At each end of a motor's stack of stator sheets, a part must centre the bearing shield on the stator and spread the clamping force. Take the shield-side face and the stator axis as datum.

- The shield enters with a spigot of 51.94 mm diameter, 1.8 high, and must seat on the face around it, not at the spigot's tip.
- Winding heads and their insulation, up to 49.5 across, pass through the middle.
- Four M2.5 screws pass at 29 mm radius, from 31.6 degrees every 90 (anticlockwise from the horizontal, seen from the motor's rear), each pulling 1.2 kN.
- The sheets behind are 57.2 square, with corners cut back to 19 from the axis (R5 inside, R3 outside); nothing may stand outside them.
- Two grooves of 0.6 radius run along the stack's underside, 24 apart, for joining and earthing the sheets; they must continue here.
- 10,000 a year.

This ring carries force and location but no working flux, so it needs no teeth and no electrical steel. DC01 is cheap to blank and welds to the sheets.

Its outline is the sheets' own, with both grooves, so the weld seams run on into it and earth the whole stack. The middle is open to 52 mm. That fits the spigot with 0.06 of play and lets the winding heads through.

The finished thickness is 2 mm: the 1.8 spigot stops 0.2 short of the sheets. The bore's shield-side edge has a chamfer of 0.4 x 45 degrees, so that the shield seats on the face. A turning tool of 0.4 nose radius leaves a root at the spigot, and a sharp edge, only 0.03 from the spigot, would ride on that root and hold the shield about 0.25 off. The ring is blanked with stock, then faced and bored once it is welded to the stack. Only there can face and bore be made true to the stator's own bore. The chamfer is cut along with the bore, so one blank serves both ends. The program draws the front ring; the rear one has its chamfer on the opposite face, and can't be a front ring turned over, as that would mirror the screw holes.

At the flats 2.6 mm of ring remains, and 2.2 at the chamfered face. Beside the 2.9 screw holes 1.55 mm is left toward the bore, and 1.15 at that face.

The part in OpenSCAD (millimetres):

```openscad
/*
End lamination. A thick ring without teeth: the seat for a shield's spigot, faced and bored true to the stator's bore.

Z runs toward the motor's rear and Y up. This is the front ring, with its shield-side face at z = 0; the rear ring has that face, and the bore's chamfer, at z = 2.
*/

$fn = 192;

FRAME = 57.2;
HALF = FRAME / 2;
// corner reliefs for ISO 4762 M5 heads
RELIEF_AT = 19;
RELIEF_R = 5;
RELIEF_EDGE_R = 3;
END_LAMINATION_T = 2;  // faced on the finished stack, which sets its length and makes its ends parallel
CLEARANCE = 2.9;  // M2.5
TIE_R = 29;
TIE_ANGLES = [31.6, 121.6, 211.6, 301.6];
SPIGOT_D = 52;
BORE_CHAMFER = 0.4;  // clears the radius that a turning tool leaves at the spigot's root
// two grooves in the underside take the weld seams that earth every sheet
SEAM_PITCH = 24;
SEAM_R = 0.6;
eps = 0.01;

module stack_outline() {
    offset(r = RELIEF_EDGE_R) offset(delta = -RELIEF_EDGE_R)
        difference() {
            square(FRAME, center = true);
            for (x = [-HALF, HALF], y = [-HALF, HALF])
                translate([x, y])
                    offset(r = RELIEF_R)
                        square(2 * (HALF - RELIEF_AT - RELIEF_R), center = true);
        }
}

module lamination_outline() {
    difference() {
        stack_outline();
        for (x = [-SEAM_PITCH / 2, SEAM_PITCH / 2])
            translate([x, -HALF])
                circle(SEAM_R);
    }
}

module lamination() {
    difference() {
        linear_extrude(END_LAMINATION_T)
            lamination_outline();

        translate([0, 0, -eps])
            cylinder(h = END_LAMINATION_T + 2 * eps, d = SPIGOT_D);

        for (angle = TIE_ANGLES)
            rotate([0, 0, angle])
                translate([TIE_R, 0, -eps])
                    cylinder(h = END_LAMINATION_T + 2 * eps, d = CLEARANCE);

        // the bore's chamfer, on the shield-side face
        translate([0, 0, -eps])
            cylinder(
                h = BORE_CHAMFER + 2 * eps,
                r1 = SPIGOT_D / 2 + BORE_CHAMFER + eps,
                r2 = SPIGOT_D / 2 - eps
            );
    }
}

lamination();
```
